Subject: mounting for the wrist's belt motor in a robot forearm. The datum is the motor's nominal axis where it crosses the mounting shelf; x points forward, to the driven pulley 91.4 mm away, and z up.

The shelf lies at the bottom of a milled pocket 8 mm deep, reaching from x −27 to 26 and z ±38, with 5 mm corners. An opening of 48 x 44 mm lets the motor's body through. Two M4 threads are at x −8, z ±30.

The motor is 40 mm square with a 30 mm pilot and four M4 threads on a 46 mm circle. It hangs below the shelf, its shaft toward you. Everything is screwed from the shaft side. The belt's middle runs 12.6 mm out from the shelf, toward you. The belt needs 2 mm of adjustment either way along x.

The motor's peak is 0.8 N m on a pulley of 9.5 mm pitch radius. Dry, under a cover. One per arm, so 2,000 a year.

Peak belt pull is 0.8/0.0095 = 84 N, parallel to the plate but 12.6 mm out from the shelf, so it also tilts the motor with 84 x 12.6 = 1,060 N mm. If only the two 14 mm strips that lie on the shelf bore this, each less its 4.5 mm slot, they would have 2 x 9.5 x 3²/6 = 28.5 mm³ and see 37 MPa, against a yield of 235. So a flat piece of 3 mm S235 does the job. It is laser-cut in one pass, with no bend, tumbled and zinc-plated.

The plate is 46 x 72 mm with 5 mm corners to suit the pocket. It has 3 mm of free travel forward and 4 mm back, more than the 2 mm asked for.

In the middle is a 30.2 mm hole that centres the motor by its pilot, with four 4.5 mm holes round it on 46 mm. The two fixing holes are slots, 4.5 x 8.5 mm, running along x. They give the 2 mm either way, and they lie 10 mm outside the motor's body, where a key reaches them from the shaft side. Ordinary washers would dish into slots, so the screws need thick ones. The fitter slides the motor back until the belt is tight, then clamps it.

CAD program (build123d, mm):

```python
"""Plate for the wrist's belt motor. The origin is on the driven pulley's axis: the brief's datum lies at x -91.4, y 41, z 0, and Y points to the shaft's end."""

import math
from collections import namedtuple
from build123d import *

ELBOW_UP = 42
UP, DOWN, LEFT, RIGHT, FORE, AFT = (Vector(v) for v in ((0, 0, 1), (0, 0, -1), (0, 1, 0), (0, -1, 0), (1, 0, 0), (-1, 0, 0)))
ELBOW_FRONT = 131
Motor = namedtuple("Motor", "frame length cap pilot pcd screw shaft reach key end_screw")
Gear = namedtuple("Gear", "od flange body length tail out proud cup pcd screws screw out_pcd out_screws out_screw race")
MOTOR_40 = Motor(40, 88, 18, 30, 46, 4, 8, 12, 2, 3)
GEAR_J4 = Gear(95, 8, 74, 19, 25.5, 62, 3, 52, 84, 12, 3, 46, 8, 4, 66)
J5_SEAT = 44
INPUT_L = 6
BELT_LINE = 12.6
J4_BELT, J5_BELT = (42, 28, 43), (28, 20, 91.4)  # teeth on the reducer, on the motor, distance between them
BRACKET_T = 3
J4_MOTOR_Y = -20
SLOT_WASHER = {4: (4.3, 12, 1.6), 5: (5.3, 15, 2)}  # DIN 7349, over the slots that tension the belts: bore, outside, thickness
THREAD = {3: (0.5, 3.4, 5.5, 2.5), 4: (0.7, 4.5, 7, 3), 5: (0.8, 5.5, 8.5, 4), 6: (1, 6.6, 10, 5), 8: (1.25, 9, 13, 6), 10: (1.5, 11, 16, 8),
          12: (1.75, 13.5, 18, 10)}
LEAD_IN = 0.4
POINT = math.tan(math.radians(20))


def side(y, way=1):
    """A plane across Y that faces left (1) or right (-1)."""
    return Plane((0, y, 0), (1, 0, 0), (0, way, 0))


def outline(plane, corners):
    """A polygon through corners (u, v) or (u, v, radius)."""
    spots = [Vector(c[:2]) for c in corners]
    bends = []
    for k, c in enumerate(corners):
        here, r = spots[k], c[2] if len(c) > 2 else 0
        a, b = (spots[k - 1] - here).normalized(), (spots[(k + 1) % len(spots)] - here).normalized()
        half = math.radians(a.get_angle(b)) / 2
        reach = r / math.tan(half)
        bends.append([here + a * reach, here + (a + b).normalized() * (r / math.sin(half) - r), here + b * reach] if r else [here])
    edges = []
    for bend, following in zip(bends, bends[1:] + bends[:1]):
        edges += [Edge.make_three_point_arc(*bend)] if len(bend) > 1 else []
        edges.append(Edge.make_line(bend[-1], following[0]))
    return plane * Face(Wire(edges))


def turned(plane, profile):
    """A profile of (radius, height) corners, revolved about the plane's normal."""
    return Solid.revolve(outline(Plane(plane.origin, plane.x_dir, -plane.y_dir), profile), 360, Axis(plane.origin, plane.z_dir))


def oblong(w, h, r=0, u=0, v=0):
    return [(u - w / 2, v - h / 2, r), (u + w / 2, v - h / 2, r), (u + w / 2, v + h / 2, r), (u - w / 2, v + h / 2, r)]


def facing(at, way):
    return Plane(at, (0, 1, 0) if abs(way.X) > 0.9 else FORE - way * way.X, way)


def ring(plane, pcd, count, start=0):
    return [plane.from_local_coords(Vector(pcd / 2, 0).rotate(Axis.Z, start + 360 * k / count)) for k in range(count)]


def on_side(y, spots):
    return [Vector(x, y, z) for x, z in spots]


Bolts = namedtuple("Bolts", "spots way size length grip head", defaults=["ISO4762"])
Flat = namedtuple("Flat", "plane a b rise cutter")


def flat_corners(cut):
    a, b = (cut.plane.to_local_coords(Vector(p)) for p in (cut.a, cut.b))
    return oblong(abs(b.X - a.X), abs(b.Y - a.Y), cut.cutter / 2, (a.X + b.X) / 2, (a.Y + b.Y) / 2)


def round_profile(kind, d, depth):
    r = d / 2
    if kind == "tap":
        pitch = THREAD[d][0]
        core, low = r - pitch / 2, depth + 2 * pitch
        return [(0, 0), (r, 0), (r, -depth), (core, -depth), (core, -low), (0, -low - core * POINT)]
    return {"drill": [(0, 0), (r, 0), (r, -depth), (0, -depth - r * POINT)],
            "ream": [(0, 0), (r + LEAD_IN, 0), (r, -LEAD_IN), (r, -depth), (r - 0.1, -depth), (r - 0.1, -depth - 1), (0, -depth - 1 - r * POINT)],
            "bore": [(0, 0), (r + LEAD_IN, 0), (r, -LEAD_IN), (r, -depth), (0, -depth)],
            "spigot": [(r - LEAD_IN, 0), (r + 6, 0), (r + 6, -depth), (r, -depth), (r, -LEAD_IN)],
            "groove": [(r - 1.5, 0), (r + 1.5, 0), (r + 1.5, -depth), (r - 1.5, -depth)],
            "countersink": [(0, 0), (r, 0), (0, -depth)]}.get(kind, [(0, 0), (r, 0), (r, -depth), (0, -depth)])


def machine(cuts):
    """Takes faces, bores and holes off the part that is being built."""
    for cut in cuts:
        if isinstance(cut, Flat):
            extrude(outline(cut.plane, flat_corners(cut)), cut.rise, dir=cut.plane.z_dir, mode=Mode.SUBTRACT, clean=False)
        elif cut.kind == "slot":
            a, b = cut.spots
            with BuildSketch(Plane((a + b) / 2, b - a, cut.way), mode=Mode.PRIVATE) as slot:
                SlotCenterToCenter((b - a).length, cut.d)
            extrude(slot.sketch, cut.depth, dir=-cut.way, mode=Mode.SUBTRACT, clean=False)
        else:
            with Locations(*[facing(p, cut.way) for p in cut.spots]):
                add(turned(Plane.XY, round_profile(cut.kind, cut.d, cut.depth)), mode=Mode.SUBTRACT, clean=False)


def motor_bolts(motor, plane, length, plate=0, head="ISO4762"):
    """The large motors are screwed on from behind their flange, the small ones through a plate into it."""
    if plate:
        return Bolts(ring(plane.offset(plate), motor.pcd, 4, 45), plane.z_dir, motor.screw, length, plate, head)
    return Bolts(ring(plane.offset(-motor.frame / 10), motor.pcd, 4, 45), -plane.z_dir, motor.screw, length, motor.frame / 10)


J4_GEAR = Plane((ELBOW_FRONT, 0, ELBOW_UP), LEFT, FORE)
J4_INPUT = J4_GEAR.offset(-GEAR_J4.tail - INPUT_L)
J4_LINE = J4_INPUT.offset(-7.5)
J4_MOTOR = Plane((J4_LINE.origin.X - BELT_LINE, J4_MOTOR_Y, ELBOW_UP + math.sqrt(J4_BELT[2] ** 2 - J4_MOTOR_Y ** 2)), DOWN, FORE)
J5_MOTOR = Plane((-J5_BELT[2], J5_SEAT - BRACKET_T, 0), DOWN, LEFT)
J4_BRACKET_GRIP, J5_PLATE_GRIP = (BRACKET_T + SLOT_WASHER[size][2] for size in (5, 4))
J5_PLATE_BOLTS = Bolts(on_side(J5_MOTOR.origin.Y + J5_PLATE_GRIP, [(J5_MOTOR.origin.X - 8, s * 30) for s in (1, -1)]), LEFT, 4, 12, J5_PLATE_GRIP)
Sheet = namedtuple("Sheet", "plane rim t openings drilled", defaults=[()])
Opening = namedtuple("Opening", "spots w h r")


def round_holes(spots, d):
    return Opening(spots, d, d, d / 2)


def screw_holes(bolts, play=(0, 0)):
    d = THREAD[bolts.size][1]
    return Opening(bolts.spots, d + play[0], d + play[1], d / 2)


def sheet_face(sheet):
    with BuildSketch() as face:
        if isinstance(sheet.rim, list):
            add(outline(Plane.XY, sheet.rim))
        else:
            Circle(sheet.rim / 2)
        for spots, w, h, r in sheet.openings:
            with Locations(*[tuple(sheet.plane.to_local_coords(Vector(p)))[:2] for p in spots]):
                if w == h == 2 * r:
                    Circle(r, mode=Mode.SUBTRACT)
                elif min(w, h) == 2 * r:
                    SlotOverall(max(w, h), 2 * r, rotation=90 * (h > w), mode=Mode.SUBTRACT)
                else:
                    RectangleRounded(w, h, r, mode=Mode.SUBTRACT)
    return face.face()


J4_MOTOR_BOLTS, J5_MOTOR_BOLTS = (motor_bolts(MOTOR_40, plane, 10, BRACKET_T) for plane in (J4_MOTOR, J5_MOTOR))
J5_MOTOR_PLATE = Sheet(side(J5_MOTOR.origin.Y), oblong(46, 72, 5, J5_MOTOR.origin.X), BRACKET_T,
                       [round_holes([J5_MOTOR.origin], MOTOR_40.pilot + 0.2), screw_holes(J5_MOTOR_BOLTS), screw_holes(J5_PLATE_BOLTS, (4, 0))])
sheet = J5_MOTOR_PLATE

with BuildPart() as part:
    extrude(sheet.plane * sheet_face(sheet), sheet.t, dir=sheet.plane.z_dir)
    machine(sheet.drilled)

result = part.part
```
